A toy robot rolls its foot sideways with a small servo inside the leg. This part takes the servo's turning out through the leg's wall to the foot. Distances run outward along the axis from the servo's collar.

- Servo shaft: 21-tooth spline, 4.8 mm over the teeth and 4.4 at the roots, ending at 3.0 mm; tapped M2, 4.5 deep.
- Leg: ABS bearing bore of 8.25 mm, from 0.7 to 3.7 mm.
- Foot: an open-topped slot from 3.9 to 6.55 mm, 9.04 wide at its floor, which lies 4.5 mm below the axis. A stop lies 4.6 mm above the axis. The shoe's wall begins at 6.6 mm.
- Torque up to 0.16 N m, swing ±28°, 17 N across the axis, no grease.
- We need 100,000 a year.

It must grip a spline, slide dry in ABS and drive a slot, all within 6.6 mm. Acetal does all three, and moulding forms the spline socket directly.

The hub is 6 long and starts 0.5 clear of the collar. A round neck of 8 runs in the leg's bore; its 0.6° draft adds under 0.1 to the play. A 9 × 9 head, 2.6 thick, drops into the foot's slot. At stall the slot's sides feel at worst about 160 N mm / 6.2 mm = 26 N.

The spline socket is 2.5 deep with a lead-in. Beyond it a web of 1.4 takes an M2 × 5 screw, which leaves 3.6 of thread in the shaft. The screw's head sits in a well 2.1 deep, below the hub's face.

One corner of the square is cut by a 2.8 flat. The gate goes there, so its stub stays inside the square's outline and cannot jam in the slot.

The model, in build123d:

```python
"""Leg hub. z = 0 is its end at the servo, 0.5 mm out from the collar, and z runs outward. COLLAR_Z and SPLINE_Z count from a plane inside the servo."""

import math
from build123d import *

FINE_DRAFT = 0.6
CLEAR = 2.3
WELL = 4.3
COLLAR_Z = 10.8
SPLINE_D = 4.8
SPLINE_ROOT = 4.4
SPLINE_TEETH = 21
SPLINE_Z = 13.8
HUB_GAP, HUB_WEB = 0.5, 1.4
HUB_D, HUB_SQUARE, HUB_NECK, HUB_L = 8, 9, 3.4, 6
GATE_FLAT = 2.8  # across one corner of the square, where the gate's stub stays inside the outline


def tan(degrees):
    return math.tan(math.radians(degrees))


def rod(at, way, d, length, draft=0.5):
    """A round boss or hole: d across at `at`, growing by the draft along `way`."""
    plane = Plane(at, z_dir=way)
    return Solid.make_cone(d / 2, d / 2 + length * tan(draft), length, plane) if draft else Solid.make_cylinder(d / 2, length, plane)


def prism(plane, outline, start, end):
    """An outline on a plane, extruded between two distances along its normal."""
    return Solid.extrude(plane.offset(start) * Face(outline), plane.z_dir * (end - start))


def spline_outline(more=0.0):
    """The 21-tooth, 4.8 mm spline of a 9 g servo."""
    radii = [SPLINE_D / 2 + more, SPLINE_ROOT / 2 + more] * SPLINE_TEETH
    return Wire.make_polygon([Vector(r, 0).rotate(Axis.Z, 180 * k / SPLINE_TEETH) for k, r in enumerate(radii)])


def above(z):
    return Plane.XY.offset(z)


SOCKET_DEEP = SPLINE_Z - COLLAR_Z - HUB_GAP
HUB_HEAD = HUB_L - HUB_NECK


def hub_bore(length):
    """Spline socket with its lead-in, the screw's hole, and the room for its head."""
    with BuildPart() as bore:
        add(prism(Plane.XY, spline_outline(), 0, SOCKET_DEEP))
        Cone(SPLINE_D / 2 + 0.2, SPLINE_ROOT / 2 - 0.1, 0.5, align=(Align.CENTER, Align.CENTER, Align.MIN))
        Cylinder(CLEAR / 2, length, align=(Align.CENTER, Align.CENTER, Align.MIN))
        add(rod((0, 0, SOCKET_DEEP + HUB_WEB), (0, 0, 1), WELL, length))
    return bore.part


def hub_square(flat=0.0):
    with BuildSketch() as square:
        RectangleRounded(HUB_SQUARE, HUB_SQUARE, 0.8)
        if flat:
            with Locations((-HUB_SQUARE / 2, -HUB_SQUARE / 2)):
                Rectangle(flat, flat, rotation=45, mode=Mode.SUBTRACT)
    return square.sketch


neck = HUB_NECK
flat = GATE_FLAT

with BuildPart() as hub:
    add(rod((0, 0, neck), (0, 0, -1), HUB_D, neck, -FINE_DRAFT))
    chamfer(hub.edges().group_by(Axis.Z)[0], 0.3)
    with BuildSketch(above(neck)):
        add(hub_square(flat))
    extrude(amount=HUB_HEAD)
    add(hub_bore(neck + HUB_HEAD), mode=Mode.SUBTRACT)

result = hub.part
```
